- Holds the sockets at the lower rear of an incubator and lets in cooling air for about 30 W of electrics.
- Datum: top of the cabinet's base, on the centreline, at the strip's outer face; x right as seen from the cabinet's front, mm.
- All sockets sit 53.5 up: mains inlet, body 48 × 28, at x 250; network, 24 × 20, at −90; alarm, 20 × 12, at −170; gas inlet, M12, at −270. The first three have catches for a 1 mm wall.
- Base: M4 screws come up from below at x 0 and ±210, 12 in from the outer face.
- Rear panel lies on the outside. Its window is 600 × 56, centred 53.5 up; one M4 screw at x 0, 13.5 up.
- Space between the hood's flanges: 640.
- Earth: the strip's earth wire ends in a 6.3 mm push-on receptacle; the tab for it sits on the inner face at x 190, 33.5 up.
- Plugs are pushed in by hand; fingers must stay out. Yearly need: 1,500.

The catches settle the gauge: 1 mm. DC01 steel, laser-cut, bent once and powder-coated, does the job without a tool of its own.

The strip is 634 mm long and 100 mm high. Its lower edge turns inward by 20 mm and rests on the base. That flange takes three self-clinching M4 nuts for the screws from below, and it stiffens the strip when someone pushes in a plug. A fourth nut, in the upright face, holds the rear panel. A bought 6.3 mm earth tab is welded to the inner face before coating, and its blade is masked: the strip carries the mains inlet, and powder can insulate it from the base.

The three snap-in sockets get rectangular holes 0.4 mm larger each way than their bodies: 48.4 × 28.4, 24.4 × 20.4 and 20.4 × 12.4 mm. Holes of body size would be too tight: powder of about 0.08 mm on each edge would leave them 0.16 mm smaller than the bodies. With the 0.4 mm, 0.24 mm of play remains after coating. The gas inlet gets a round 12.4 mm hole and its own nut.

Air enters between the network socket and the mains inlet, through three groups of six slots. Each slot is 4 × 44 mm: narrow enough to stop a finger, and short enough to lie wholly within the panel's window. Together they open about 31 cm².

CAD program (CadQuery, mm):

```python
"""Connector strip, lying on its outer face.

Origin: centreline, outer face, mid-height (50 above the top of the base); y is up, z points into the cabinet.
PORT_Z and the 40 of the upright face's nut are heights above the ground.
"""

import cadquery as cq

FOOT_H = 24
THIN, THICK = 1, 1.5  # sheet gauges
FLOOR = FOOT_H + THIN + THICK
FLANGE = 20
CLINCH = {3: (4.2, 6.3, 1.5), 4: (5.4, 7.9, 2), 5: (6.4, 8.7, 2)}  # self-clinching nuts by thread: shank, body, height
STRIP_W, STRIP_H, PORT_Z = 634, 100, 80  # connector strip
INLET_X, NETWORK_X, ALARM_X, GAS_X = 250, -90, -170, -270
SOCKET_PLAY = 0.4  # holes over socket bodies, before powder takes 0.16
MIDDLE_Z = FLOOR + STRIP_H / 2
PORT_Y = PORT_Z - MIDDLE_Z

# Sheet with one flange, bent with an inside radius of one thickness
part = (
    cq.Workplane("YZ")
    .moveTo(-STRIP_H / 2, FLANGE)
    .lineTo(-STRIP_H / 2, 2 * THIN)
    .tangentArcPoint((2 * THIN, -2 * THIN))
    .lineTo(STRIP_H / 2, 0)
    .lineTo(STRIP_H / 2, THIN)
    .lineTo(-STRIP_H / 2 + 2 * THIN, THIN)
    .tangentArcPoint((-THIN, THIN))
    .lineTo(-STRIP_H / 2 + THIN, FLANGE)
    .close()
    .extrude(STRIP_W / 2, both=True)
)

# Nut seats in the flange and in the sheet
part = (
    part.copyWorkplane(cq.Workplane("XZ", origin=(0, -STRIP_H / 2, 0)))
    .pushPoints([(x, 12) for x in (-210, 0, 210)])
    .hole(CLINCH[4][0], 2 * THIN)
)
top = cq.Workplane("XY", origin=(0, 0, THIN))
part = part.copyWorkplane(top).pushPoints([(0, 40 - MIDDLE_Z)]).hole(CLINCH[4][0], 2 * THIN)

# Ports
part = part.copyWorkplane(top).pushPoints([(GAS_X, PORT_Y)]).hole(12.4, 2 * THIN)
for x, w, h in ((INLET_X, 48, 28), (NETWORK_X, 24, 20), (ALARM_X, 20, 12)):
    part = part.copyWorkplane(top).center(x, PORT_Y).rect(w + SOCKET_PLAY, h + SOCKET_PLAY).cutBlind(-2 * THIN)

# Three groups of six air slots
part = (
    part.copyWorkplane(top)
    .pushPoints([(group + 10 * i - 25, PORT_Y) for group in (0, 70, 140) for i in range(6)])
    .slot2D(44, 4, 90)
    .cutBlind(-2 * THIN)
)

result = part
```
